Design the piece that catches the free end of a clamping chain under a pipe-cutting machine. The chain has 5 mm wire, links 9 mm wide inside, 19 mm outside and 31 mm long overall, and any link must drop in by hand with the rest left hanging. On the other side an M8 draw screw pulls in line with the chain; the piece is spun along it by up to 9 mm to take up slack. It holds 1,400 N while the machine works, outdoors and among sparks. Opening the latch gives about 8 mm of slack to unhook by. We need 100 a year.

Links alternate by a quarter turn, so a slot narrower than a link's width can hold one. The slot is 5.6 mm wide and open at the side: one link slips in edgewise, and the next lies crosswise behind the two 6.2 mm lips. A rounded seat 3 mm deep stops it sliding out, and 8 mm of slack lifts it clear.

The body is a C, milled from 42CrMo4 bar and zinc plated. The opening is 48 mm high from the seat, so above a 31 mm link there are about 17 mm for the screw's end to move in. The boss gives the M8 thread 10 mm.

Because the C is open, the pull bends its back. The wall's middle is 15 mm from the line of pull, and 1,400 N × 15 mm on an 18 × 8 mm section gives 109 MPa, plus 10 in tension. That is low for this steel.

CAD program (CadQuery, mm):

```python
"""Chain claw. One link lies edgewise in its slot, and the next sits crosswise behind its lips; the chain's tail hangs out of its open side"""

import cadquery as cq

CHAIN_WIRE = 5
CHAIN_INSIDE = 9
DRAW_D = 8
CLAW_T, CLAW_WALL, CLAW_BACK, CLAW_OPENING, CLAW_BOSS, CLAW_SEAT_R, CLAW_SLOT = 18, 8, 11, 48, 10, 3, 5.6

LINK_R = CHAIN_INSIDE / 2 + CHAIN_WIRE
CLAW_TOP, CLAW_SLOT_END, CLAW_SLOT_TOP = CLAW_OPENING + CLAW_BOSS, LINK_R + 1, 2 * CHAIN_WIRE + 2


# y points up the draw screw from the bottom of the link's seat.
claw = (
    cq.Workplane("XY")
    .polyline([
        (-CLAW_WALL, -CLAW_WALL),
        (CLAW_BACK + CLAW_WALL, -CLAW_WALL),
        (CLAW_BACK + CLAW_WALL, CLAW_TOP),
        (-CLAW_WALL, CLAW_TOP),
        (-CLAW_WALL, CLAW_OPENING),
        (CLAW_BACK, CLAW_OPENING),
        (CLAW_BACK, CLAW_SEAT_R),
        (-CLAW_WALL, CLAW_SEAT_R),
    ])
    .close()
    .extrude(CLAW_T / 2, both=True)
)
claw = claw.edges("|Z and (not <X)").fillet(3.5)
claw = claw.edges("|Z and <X").fillet(1.5)

seat = (
    cq.Workplane("XY", origin=(0, CLAW_SEAT_R, 0))
    .circle(CLAW_SEAT_R)
    .extrude(CLAW_T / 2, both=True)
)

slot = (
    cq.Workplane("XZ", origin=(0, CLAW_SLOT_TOP, 0))
    .moveTo(-CLAW_WALL, -CLAW_SLOT / 2)
    .lineTo(CLAW_SLOT_END - CLAW_SLOT / 2, -CLAW_SLOT / 2)
    .threePointArc((CLAW_SLOT_END, 0), (CLAW_SLOT_END - CLAW_SLOT / 2, CLAW_SLOT / 2))
    .lineTo(-CLAW_WALL, CLAW_SLOT / 2)
    .close()
    .extrude(CLAW_SLOT_TOP + CLAW_WALL)
)

draw_hole = (
    cq.Workplane("XZ", origin=(0, CLAW_TOP, 0))
    .circle(DRAW_D / 2)
    .extrude(CLAW_BOSS)
)

result = claw.cut(seat).cut(slot).cut(draw_hole)
```
